Where the 14 mm vehicle cable enters a car charger's control box, rain must stay out. The box lies on the ground outdoors.

- Box wall: 2.8 mm thick, with a round hole of 18 mm. The hole's centre is 20 mm above the ground and 20 mm below the seam of the lid.
- Cable: rubber jacket, 14 mm across, on the hole's axis. The part is slid onto it before the cores get their terminals.
- A steel clamp inside takes all pull on the cable. It begins 8.3 mm behind the wall's outer face.
- Fitting is by hand from outside, without tools or glue, and the part must not work loose.
- Seal on jacket and hole: IP54, with a squeeze of about 15% between them.
- -25 to +40 C, sun and rain.
- 30,000 a year.

The clamp takes the pull, so this part only has to seal and stay in place. It is moulded in EPDM rubber, which stands sun and rain and stays flexible at -25 C.

Between the 14 mm jacket and the 18 mm hole there is 2 mm of room on each side. The neck is 18.4 mm across and the bore 13.7 mm, so the free rubber is 2.35 mm thick and is squeezed 15%. 

The neck is 2.8 mm long, like the wall. Behind it a bead stands 1.5 mm beyond the hole's edge and snaps in. Its cone begins at 17.4 mm, so it finds the hole by itself, and it ends 5.8 mm behind the outer face, clear of the clamp.

The part must be snapped in before the jacket is in its bore. The bead's rubber is 3.65 mm thick, and between jacket and hole it would have to pass through 2 mm, a squeeze of 45%, which is too much by hand. So the part is first drawn forward onto the cores and snapped in, where the bead can give inward; then the jacket is pushed through it from outside.

Outside, a stepped face of 28 mm covers the hole's edge by 5 mm all round. The bore's outer mouth is widened by 0.8 mm all round to lead the jacket in.

CAD program (CadQuery, mm):

```python
"""Cable grommet."""

import cadquery as cq

CABLE_D = 14
SQUEEZE = 0.15
LEAD_IN = 0.8  # where a jacket is pushed into rubber
WALL = 2.8
ENTRY_D = 18
GROMMET_D = 28


def turned(profile):
    """A solid of revolution about z from (radius, z) corners."""
    return cq.Workplane("XZ").polyline(profile).close().revolve(360, (0, 0), (0, 1))


def grommet_bore(d):
    """Its radius, such that the rubber between jacket and wall is squeezed."""
    return ENTRY_D / 2 + 0.2 - (ENTRY_D - d) / 2 / (1 - SQUEEZE)


d = CABLE_D

bore, neck, face = grommet_bore(d), ENTRY_D / 2 + 0.2, GROMMET_D / 2
piece = turned([(bore, -WALL - 3), (neck - 0.5, -WALL - 3), (neck + 1.3, -WALL - 0.8), (neck + 1.3, -WALL), (neck, -WALL), (neck, 0), (face, 0),
                (face, 1.8), (face - 2.2, 3.6), (face - 2.6, 5.2), (face - 3.8, 5.2), (face - 4.4, 4.6), (bore + LEAD_IN, 4.6), (bore, 4.6 - 2 * LEAD_IN)])

result = piece
```
